A sweeper robot's suction nozzle is raised by an upright actuator, and two equal lugs on the nozzle's stainless hood link the two; 300 a year. The actuator's eye is 20.8 mm wide and sits between them on a 10 mm shoulder screw, whose shoulder is 30 mm long and whose nut is tightened fully. With the nozzle on the road the pin is 64 mm above the hood. From there the nozzle must be free to rise 45 mm over paving lips while the actuator stands still, and to fall back under its own 45 N. The actuator pulls with up to 650 N. Everything here is wet and gritty.

Free rise with a standing pin means a slot. It is 10.2 mm wide and 55 mm long, which gives the 10 mm pin its 45 mm of travel. The pin rests at the top end, so the actuator lifts the nozzle without first taking up slack.

The nozzle must also fall back by itself, so the tight nut may not pinch the lugs. Each is 3 mm thick and they stand 22 mm apart: 28 mm over both, on a 30 mm shoulder, leaves 2 mm of play.

At 325 N per lug the pin bears on 10 x 3 mm with 11 MPa, so 3 mm is ample. The plate narrows from 36 mm at its welded foot to 26 mm at the top.

Stainless 304 matches the hood for welding and resists the wet. The lug is a flat laser part, tumbled so that the slot has no sharp edges.

CAD program (CadQuery, mm):

```python
"""Nozzle lug. x: to the robot's left from the lug's own right face, y: rearward from the robot's rear axle, z: up from the road; the hood's top is at z = 81."""

import cadquery as cq

EYE_D = 10
NOZZLE_TOP = 78
HOOD_T = 3
HOOD_TOP = NOZZLE_TOP + HOOD_T
NOZZLE_FLOAT = 45
NOZZLE_LIFT, NOZZLE_EYES = (100, -1080), (145, 485)
NOZZLE_LUG_T = 3

y, z, r = NOZZLE_LIFT[1], NOZZLE_EYES[0], EYE_D / 2
corner_r = r + 0.09

window = (
    cq.Workplane("YZ")
    .center(y, z - NOZZLE_FLOAT / 2)
    .rect(2 * (r + 0.1 - corner_r), NOZZLE_FLOAT + 2 * (r - corner_r))
    .offset2D(corner_r)
    .extrude(NOZZLE_LUG_T)
)

result = (
    cq.Workplane("YZ")
    .polyline([(y - 18, HOOD_TOP), (y + 18, HOOD_TOP), (y + 13, z + 14), (y - 13, z + 14)])
    .close()
    .extrude(NOZZLE_LUG_T)
    .edges("|X and >Z")
    .fillet(12)
    .cut(window)
)
```
